- Carries a motor's rotor and fan, and drives a yarn roller.
- Datum: flange mounting face; plus is into the motor.
- Roller: 1:5 taper bore, 16 mm at the tip, 19 mm long, drawn on by an M8 screw. Tip at -132 mm.
- Front bearing: 20 mm bore, 7 to 19 mm, pushed on from the tip.
- Rotor core: 22 mm bore, 47 to 107 mm, pressed on from the rear.
- Rear bearing: 15 mm bore, 134.5 to 145.5 mm. A spring pushes it forward with 60 N.
- Fan: 153 to 171 mm, 12 mm bore with a flat 5 mm from the axis; slides on by hand.
- Rear limit: 180 mm.
- Loads: 0.51 N m at 1,500 rpm, and 100 N across at -122 mm.
- The rotor runs with a 0.25 mm air gap.
- 5,000 a year.

Every part has to pass its neighbours' seats, so the shaft steps down both ways from a 25 mm collar. The collar stops the front bearing on one side and the core on the other.

Behind a 0.5 mm tip chamfer, the taper runs from 16 to 19.8 mm. The shaft keeps that size to just in front of the 20.01 mm bearing seat, so the bearing slides freely until its last 23 mm. Behind the collar come a knurled 22.05 mm core seat, a 20 mm neck, the 15.01 mm bearing seat and an 11.95 mm fan seat with its flat and a circlip groove.

C45 steel is ample: with bearing centres 127 mm apart, the 19.4 mm relief under the front bearing's rear end sees 13.0 N m / 717 mm³ = 18 MPa.

It is turned from bar, then seats and nose are ground between centres. The reliefs let the wheel run out at the shoulders. The M8 hole's conical mouth doubles as one centre.

The part in FreeCAD (millimetres):

```python
"""Shaft."""

import math
import FreeCAD as App
import Part
from FreeCAD import Vector

SHIELD_L = 28
FRAME_L = 103
STEP_AT = 19
REAR_L = 20
REAR_WALL = 3.3
FAN_L = 18
FAN_GAP = 2
FRONT_BEARING, FRONT_BEARING_AT = (20, 42, 12, 27), 7  # 6004
REAR_BEARING = (15, 35, 11, 21.4)  # 6202
SHIM = (35, 25, 0.5)  # DIN 988, keeps the wave washer off the aluminium
WAVE_H = 1.7
SEAT_GRIP = 0.01
SHAFT_OUT, SHAFT_D, NOSE_D, SEAT_OUT = 132, 19.8, 16, 4
NOSE_TAPER, TIP_CHAMFER = 5, 0.5  # the nose is an ISO 1119 cone 1:5
TIP_THREAD, TIP_CORE, TIP_MOUTH, TIP_TAP, TIP_DRILL = 8, 6.8, 10.5, 19, 25  # tapped centre hole with the depths of DIN 332 D M8
COLLAR_D, CORE_SEAT_D, NECK_D, FAN_SEAT_D, FAN_FLAT, SHAFT_TAIL = 25, 22.05, 20, 12, 5, 3  # the core's seat has a straight knurl that stands 0.1 proud; it is drawn smooth
FAN_PLAY = 0.05  # the fan slides on by hand; the flat drives it and the circlip keeps it
RELIEF_W = 2
RELIEF_DEPTH = 0.3
CENTRE_D = 4
CLIP_GROOVE_D = 11.5
CLIP_GROOVE_W = 1.1
CLIP_PLAY = 0.1
SHEET_T, SHEETS = 0.5, 120
ROTOR_BORE = 22
REAR_AT = SHIELD_L + FRAME_L
STACK_L = SHEETS * SHEET_T
STACK_AT = SHIELD_L + STEP_AT
NOSE_L = TIP_CHAMFER + NOSE_TAPER * (SHAFT_D - NOSE_D)
REAR_FLOOR = REAR_L - REAR_WALL
SHIM_AT = REAR_AT + REAR_FLOOR - SHIM[2]
REAR_BEARING_AT = SHIM_AT - WAVE_H - REAR_BEARING[2]
FAN_AT = REAR_AT + REAR_L + FAN_GAP
CLIP_AT = FAN_AT + FAN_L + CLIP_PLAY
SHAFT_END = CLIP_AT + CLIP_GROOVE_W + SHAFT_TAIL


def slope(degrees):
    return math.tan(math.radians(degrees))


def turned(corners):
    """A body of revolution about z from its (radius, z) corners."""
    points = [Vector(r, 0, z) for r, z in corners]
    face = Part.Face(Part.makePolygon(points + points[:1]))
    return face.revolve(Vector(0, 0, 0), Vector(0, 0, 1), 360)


def drilled(d, depth, thread, tapped):
    """A blind hole along -z with its drill point, and its thread at the major diameter."""
    return turned([
        (0, 0), (thread / 2, 0), (thread / 2, -tapped), (d / 2, -tapped),
        (d / 2, -depth), (0, -depth - d / 2 * slope(31))])


def ring(outside, bore, height):
    return Part.makeCylinder(outside / 2, height).cut(Part.makeCylinder(bore / 2, height))


def centre_hole(d):
    return turned([(0, 0), (d / 2, 0), (0, -d / 2 * slope(60))])


def shaft_profile():
    """(radius, z) from the tip to the fan end."""
    front, rear, fan = (FRONT_BEARING[0] + SEAT_GRIP) / 2, (REAR_BEARING[0] + SEAT_GRIP) / 2, (FAN_SEAT_D - FAN_PLAY) / 2
    shoulder, core_end, seat_end = FRONT_BEARING_AT + FRONT_BEARING[2], STACK_AT + STACK_L + 2, REAR_BEARING_AT + REAR_BEARING[2] + 0.5
    return [
        (NOSE_D / 2 - TIP_CHAMFER, -SHAFT_OUT), (NOSE_D / 2, TIP_CHAMFER - SHAFT_OUT), (SHAFT_D / 2, NOSE_L - SHAFT_OUT),
        (SHAFT_D / 2, -SEAT_OUT - 1), (front, -SEAT_OUT), (front, shoulder), (COLLAR_D / 2, shoulder), (COLLAR_D / 2, STACK_AT),
        (CORE_SEAT_D / 2, STACK_AT), (CORE_SEAT_D / 2, core_end), (NECK_D / 2, core_end + 3), (NECK_D / 2, REAR_BEARING_AT),
        (rear, REAR_BEARING_AT), (rear, seat_end), (rear - 0.1, seat_end + 1), (rear - 0.1, FAN_AT),
        (fan, FAN_AT), (fan, SHAFT_END - 0.5), (fan - 0.5, SHAFT_END)]


SHAFT_GROOVES = [
    (FRONT_BEARING[0] - 2 * RELIEF_DEPTH, FRONT_BEARING_AT + FRONT_BEARING[2] - RELIEF_W, RELIEF_W),
    *[(d - 2 * RELIEF_DEPTH, z, RELIEF_W) for d, z in ((ROTOR_BORE, STACK_AT), (REAR_BEARING[0], REAR_BEARING_AT), (FAN_SEAT_D, FAN_AT))],
    (CLIP_GROOVE_D, CLIP_AT, CLIP_GROOVE_W)]

shaft = turned([(0, -SHAFT_OUT), *shaft_profile(), (0, SHAFT_END)])
for tool in (drilled(TIP_CORE, TIP_DRILL, TIP_THREAD, TIP_TAP), centre_hole(TIP_MOUTH)):
    shaft = shaft.cut(tool.rotated(Vector(0, 0, 0), Vector(1, 0, 0), 180).translated(Vector(0, 0, -SHAFT_OUT)))
shaft = shaft.cut(centre_hole(CENTRE_D).translated(Vector(0, 0, SHAFT_END)))
for d, z, width in SHAFT_GROOVES:
    shaft = shaft.cut(ring(COLLAR_D, d, width).translated(Vector(0, 0, z)))

# flat that drives the fan
flat = Part.makeBox(
    FAN_SEAT_D, FAN_SEAT_D, SHAFT_END - FAN_AT, Vector(FAN_FLAT, -FAN_SEAT_D / 2, FAN_AT))
result = shaft.cut(flat).removeSplitter()
Part.show(result)
```
